Three push keys on the front of a 600 V hand-held meter work contacts on its circuit board. One piece shall form all three and return them.

Heights are from the board's face; x and y from the middle key.
- Keys at x −12.5, 0 and 12.5.
- Case front: ø7.0 holes, inner face at height 5.9, outer face at 8.5.
- Case walls press down to height 0.9 round each key, leaving openings 11.2 x 10 mm. The walls' outline is 38.8 x 12.6.
- Board: two gold pads under each key, within ø3.8, to be bridged when it is pressed. Up to 500 Ω is acceptable.
- A gloved finger must feel the key, and a pressed key must not sink below the case.
- Surface path from finger to pads: 12 mm or more.
- Room on the board: 45 x 19 mm.
- 100,000 a year.

Silicone insulates, springs back and needs no separate return springs, so the keys and their mat are pressed as one piece. Each key is 6.5 mm across, free in its hole, and stands 1 mm proud. It sinks 0.8 mm, so it stays 0.2 mm above the case when pressed.

A conical web about 0.7 mm thick carries each key and returns it. Under the key a flat stud, 3.8 mm across, is printed with conductive carbon ink to bridge the pads. The ink avoids moulded-in pills, but it will wear sooner.

The mat is 43 x 17 x 1 mm, and the walls squeeze it by 0.1 mm. It reaches about 2 mm past them all round. From the web's foot, the path outward, round the edge and back to the pads is 3.7 + 1 + 6.6 ≈ 11 mm, and the key's flank and web add more than 5. A groove 1 mm wide and 0.3 deep along the underside lets air escape from under the keys.

The model, in CadQuery:

```python
"""Keypad. Drawn from the board up: each key stands on a thin cone, which returns it. Carbon ink on its stud bridges two pads of the board."""

import cadquery as cq

FACE = 15
BOARD_Z = -6.5
KEY_XS = (-12.5, 0, 12.5)
KEY_D = 6.5
KEY_PROUD = 1
CONTACT_D = 3.8
KEY_STROKE = 0.8
MAT = (43, 17, 1)
VENT = (1, 0.3)
ON = (True, True, False)

r, top = KEY_D / 2, FACE + BOARD_Z + KEY_PROUD
key = (
    cq.Workplane("XZ")
    .polyline([
        (0, KEY_STROKE), (CONTACT_D / 2, KEY_STROKE), (2.1, 2.4), (r - 0.75, 2.4),
        (4.1, MAT[2] - 0.25), (4.1, 0), (4.8, 0), (4.8, MAT[2]),
        (r, 2.6), (r - 0.1, top), (0, top),
    ])
    .close()
    .revolve(360, (0, 0), (0, 1))
    .faces(">Z").edges().fillet(1)
)

keypad = (
    cq.Workplane("XY")
    .box(*MAT, centered=ON)
    .edges("|Z").fillet(1)
    .faces(">Z").workplane(origin=(0, 0, 0))
    .pushPoints([(x, 0) for x in KEY_XS])
    .hole(9)
)
for x in KEY_XS:
    keypad = keypad.union(key.translate((x, 0, 0)))
keypad = keypad.cut(cq.Workplane("XY").box(MAT[0], *VENT, centered=ON))  # lets the air out

result = keypad
```
